Five cables and hoses hang down the middle of a robot's turning column and twist as it turns. This bracket holds their clamp on the turning axis. Take the clamp's top face on the axis as datum, x forward. The clamp is fixed from above by M5 screws at x ±61, y ±20 mm; its lines stand in a row 108 mm long in x, and plugs of 50 mm must pass. The column's wall lies in front, leaning 11.3 degrees away from the axis as it rises, and more steeply from 115 mm below the datum. It has M8 threads at x 119, 195 below, and x 132, 130 below, and two 6 mm dowels at x 125, y ±18, 165 below. Allow for 50 N of weight and 5 N m of twist, in damp air; 300 a year.

The load is small, but the clamp must stay on the axis, so this is a stiffness job with one awkward angle. I cut it from 4.76 mm stainless 304 and fold it once, by 101.3 degrees, so that the leg lies flat on the leaning wall and the shelf comes out level.

The shelf is 72 mm wide with a slot of 118 by 54 mm, which takes the row of lines and lets a 50 mm plug through. Rims of 9 mm remain beside it. The leg runs 15 mm past the lower screw and has two 9 mm holes, and two of 6.4 mm over the dowels.

Weight at 159 mm from the fold makes 8 N m, or 29 MPa in the leg. If the clamp adds no stiffness, the rims beside the slot see about 34 MPa. The twist adds 10 MPa of shear in the leg and about 11 MPa in the rims, which makes 45 there. The steel yields at 205.

Above its upper screw the leg is free to bend over 137 mm. The weight draws the clamp about 0.5 mm back and the twist swings it about 0.6 mm sideways, so the load moves it by less than 1 mm. The dowels have 0.2 mm of play all round in their holes, and that can set the clamp 1.5 mm to either side. So it is centred on the axis before the M8 screws are tightened, and their grip then holds it there.

The model, in CadQuery:

```python
"""Harness bracket."""

import math
import cadquery as cq

CLEARANCE = {3: 3.4, 4: 4.5, 5: 5.5, 6: 6.6, 8: 9, 10: 11, 12: 13.5, 16: 17.5}

TWIN_PIN = (6, 12)
ENTRY_SCREWS = (61, 20)
ENTRY_CLAMP = (136, 26, 25)
UPRIGHT = [(340, 372, 95, -35, 185), (425, 374, 100, -35, 178), (600, 462, 135, -35, 28), (720, 520, 168, -35, -2)]
GUARD = 4.76
UPRIGHT_LEAN = math.atan2(UPRIGHT[2][2] - UPRIGHT[1][2], UPRIGHT[2][0] - UPRIGHT[1][0])

# Here z counts from the floor, and the clamp's top face lies at 715.
TWIST_FOOT, TWIST_LENGTH = 140, 550
HARNESS_SHELF = TWIST_FOOT + TWIST_LENGTH + ENTRY_CLAMP[2]
HARNESS_THREADS, HARNESS_PINS = [(0, 520), (0, 585)], [(-18, 550), (18, 550)]  # (y, z)
SHELF_WIDTH, SHELF_REAR, SHELF_WINDOW, SHELF_BEND, SHELF_TOE = 72, -72, (54, 118), 6, 15
SHELF_FOLD = math.pi / 2 + UPRIGHT_LEAN
SHELF_CORNER = UPRIGHT[1][2] + (HARNESS_SHELF + GUARD - UPRIGHT[1][0]) * math.tan(UPRIGHT_LEAN)

edge = SHELF_CORNER - (SHELF_BEND + GUARD) * math.tan(SHELF_FOLD / 2)

# The column's leaning wall: x runs across it, y runs up it from the shelf's corner
wall = cq.Plane(
    origin=(SHELF_CORNER, 0, GUARD),
    xDir=(0, 1, 0),
    normal=(math.cos(UPRIGHT_LEAN), 0, -math.sin(UPRIGHT_LEAN)),
)


def on_wall(spots):
    return [(y, (z - HARNESS_SHELF - GUARD) / math.cos(UPRIGHT_LEAN)) for y, z in spots]


def on_bend(radius, angle):
    return edge + radius * math.sin(angle), -SHELF_BEND + radius * math.cos(angle)


def leg_end(depth):
    toe = wall.toWorldCoords((0, on_wall(HARNESS_THREADS)[0][1] - SHELF_TOE, -depth))
    return toe.x, toe.z


# Shelf, bend and leg
bracket = (
    cq.Workplane("XZ")
    .moveTo(SHELF_REAR, 0)
    .lineTo(edge, 0)
    .threePointArc(on_bend(SHELF_BEND, SHELF_FOLD / 2), on_bend(SHELF_BEND, SHELF_FOLD))
    .lineTo(*leg_end(GUARD))
    .lineTo(*leg_end(0))
    .lineTo(*on_bend(SHELF_BEND + GUARD, SHELF_FOLD))
    .threePointArc(on_bend(SHELF_BEND + GUARD, SHELF_FOLD / 2), (edge, GUARD))
    .lineTo(SHELF_REAR, GUARD)
    .close()
    .extrude(SHELF_WIDTH / 2, both=True)
)

# Rounded corners
bracket = bracket.edges("|Z").fillet(8)
bracket = bracket.faces("<Z").edges("not |Y").fillet(8)

# Cable window and entry screws
window = (
    cq.Workplane("XY")
    .slot2D(SHELF_WINDOW[1], SHELF_WINDOW[0])
    .extrude(GUARD)
)
screws = (
    cq.Workplane("XY")
    .rarray(2 * ENTRY_SCREWS[0], 2 * ENTRY_SCREWS[1], 2, 2)
    .circle(CLEARANCE[5] / 2)
    .extrude(GUARD)
)
bracket = bracket.cut(window).cut(screws)

# Screws and pins into the column
threads = (
    cq.Workplane(wall)
    .pushPoints(on_wall(HARNESS_THREADS))
    .circle(CLEARANCE[8] / 2)
    .extrude(-GUARD)
)
pins = (
    cq.Workplane(wall)
    .pushPoints(on_wall(HARNESS_PINS))
    .circle((TWIN_PIN[0] + 0.4) / 2)
    .extrude(-GUARD)
)
bracket = bracket.cut(threads).cut(pins)

result = bracket
```
